A 300 kg delivery robot carries its battery low between the drive wheels. This piece holds the battery and joins the frame's front and rear floor plates. Positions are from the floor under the middle of the drive axle: x rearward, y across, z up.

- Battery: 280 × 150 × 140 mm, 11.5 kg, long side along x, centred. Allow 340 N downward for bumps (3 g).
- Side walls: inner faces at y = ±104.
- Front floor plate: edge at x = −150, from z 102 to 110.
- Rear floor plate: edge at x = 150, from z 132 to 140.
- The drives are lifted in from below with three leads each. These must pass within x ±30 up to 6 mm inside each wall, and within x ±10 up to 21.5 mm inside it.
- Nothing below z 45; battery top no higher than z 200.
- Water from floor cleaning must run off.
- 500 a year.

The battery needs a floor, and the two plates at different heights need a tie. One strip of 3 mm S235, laser cut with both ends bent up, does both and welds to the rest of the frame.

It is 208 mm wide, to fill the space between the walls, and 300 mm long outside, so each upturned end lies against its plate's edge. The ends rise 56 mm in front and 86 mm behind. Both stop 4 mm below the plate's top, which leaves a corner for a fillet weld.

The underside is at z 50, so the battery's top comes to 193. A notch 60 × 22 mm in each long edge lets the leads through. Between the walls, 340 N × 208/8 on the 228 mm left beside the notches gives about 26 MPa, so 3 mm is ample. Four 8 mm holes drain it.

The model, in build123d:

```python
"""Battery tray. x and y are the robot's; z = 0 is the tray's underside, 50 above the floor."""

from build123d import *

PLATE_Z = 102
PLATE_T = 8
PLATE_IN = 150
REAR_Z = 132
FLOOR, REAR_FLOOR = PLATE_Z + PLATE_T, REAR_Z + PLATE_T
WALL_IN = 104
TRAY_NOTCH = (60, 22)
TRAY_Z = 50
TRAY_T = 3


def bent_strip(middle, thickness, width):
    """Sheet bent along a line of (x, z) corners through the middle of its thickness; the inside radius is one thickness."""
    with BuildPart(mode=Mode.PRIVATE) as strip:
        with BuildSketch(Plane.XZ):
            with BuildLine():
                FilletPolyline(*middle, radius=1.5 * thickness)
            trace(line_width=thickness)
        extrude(amount=width / 2, both=True)
    return strip.part


TRAY_LINE = [(x * (PLATE_IN - TRAY_T / 2), z) for x, z in ((-1, FLOOR - 4 - TRAY_Z), (-1, TRAY_T / 2), (1, TRAY_T / 2), (1, REAR_FLOOR - 4 - TRAY_Z))]


def tray_notches():
    with BuildSketch(mode=Mode.PRIVATE) as notches:
        with GridLocations(0, 2 * WALL_IN, 1, 2):
            RectangleRounded(TRAY_NOTCH[0], 2 * TRAY_NOTCH[1], 8)
    return notches.sketch


with BuildPart() as tray:
    add(bent_strip(TRAY_LINE, TRAY_T, 2 * WALL_IN))
    extrude(tray_notches(), amount=TRAY_T, mode=Mode.SUBTRACT)
    with GridLocations(200, 180, 2, 2):
        Hole(4)  # drains

result = tray.part
```
